Each rear suspension arm of a patrol robot swings on a 10 mm pin held in a fork, and this is one cheek of that fork. The pin's axis lies 38 mm behind a flat steel wall that carries the cheek; on the wall it may take up to 80 mm of height, centred on the pin. The arm's bushed sleeve turns between two cheeks. In the worst case a cheek takes 750 N along the arm from a kerb strike, or 500 N sideways from the sleeve's flange in a skid. The pivots are exposed to spray. With four in a robot, 240 are needed yearly.

Sideways load sizes this piece. 500 N at the pin, 38 mm from the weld, bends the plate with 19,000 Nmm. I cut it from 4 mm S235 and widen it to 76 mm at the weld, where the section modulus is 76 x 4² / 6 = 203 mm³ and the stress 94 MPa.

Along the arm there is little to worry about: 750 N on a 10 mm pin in 4 mm of plate bears with 19 MPa, and 8.8 mm of steel remains between the hole and the nose. From the weld the sides taper to a nose 26 mm wide with 11 mm radii.

The hole is 10.3 mm, so the pin still enters both cheeks after welding has pulled them slightly; the bushes in the sleeve do the guiding. Laser cutting finishes the shape, hole included, and the coat goes on after welding.

The model, in build123d:

```python
"""Pivot lug, drawn lying flat: the pin's axis is the z axis, the edge welded to the wall lies at y = 38, and the wall's height runs along x."""

from build123d import *

PIVOT_Y = 8
MID_Y = -30
LUG_T = 4
CUT = Mode.SUBTRACT


def outline(points):
    """A closed outline through (u, v) or (u, v, corner radius)."""
    if sum(a[0] * b[1] - b[0] * a[1] for a, b in zip(points, [*points[1:], points[0]])) < 0:
        points = points[::-1]
    with BuildSketch(mode=Mode.PRIVATE) as sketch:
        Polygon(*(p[:2] for p in points), align=None)
        for u, v, radius in (p for p in points if len(p) == 3 and p[2]):
            fillet(sketch.vertices().sort_by_distance((u, v, 0))[0], radius)
    return sketch.sketch


def discs(d, points=((0, 0),)):
    with BuildSketch(mode=Mode.PRIVATE) as sketch:
        with Locations(*points):
            Circle(d / 2)
    return sketch.sketch


def flipped(points):
    return [(-p[0], *p[1:]) for p in points[::-1]]


def both(half):
    """The points, then their mirror images in the opposite order."""
    return [*half, *(p for p in flipped(half) if p[0])]


def pad(axis, start, end, sketch, mode=Mode.ADD):
    """Extrudes a sketch along an axis: for X it is drawn in (y, z), for Y in (x, z), for Z in (x, y)."""
    plane, way = {"X": (Plane.YZ.offset(start), (1, 0, 0)), "Y": (Plane.XZ.offset(-start), (0, 1, 0)), "Z": (Plane.XY.offset(start), (0, 0, 1))}[axis]
    extrude(plane * sketch, amount=end - start, dir=way, mode=mode)


def holes(axis, start, end, d, points=((0, 0),)):
    pad(axis, start, end, discs(d, points), CUT)


width = 76
reach = PIVOT_Y - MID_Y
hole = 10

with BuildPart(mode=Mode.PRIVATE) as part:
    pad("Z", -LUG_T / 2, LUG_T / 2, outline(both([(hole + 3, -hole - 4, hole + 1), (width / 2, reach)])))
    holes("Z", -LUG_T, LUG_T, hole + 0.3)

result = part.part
```
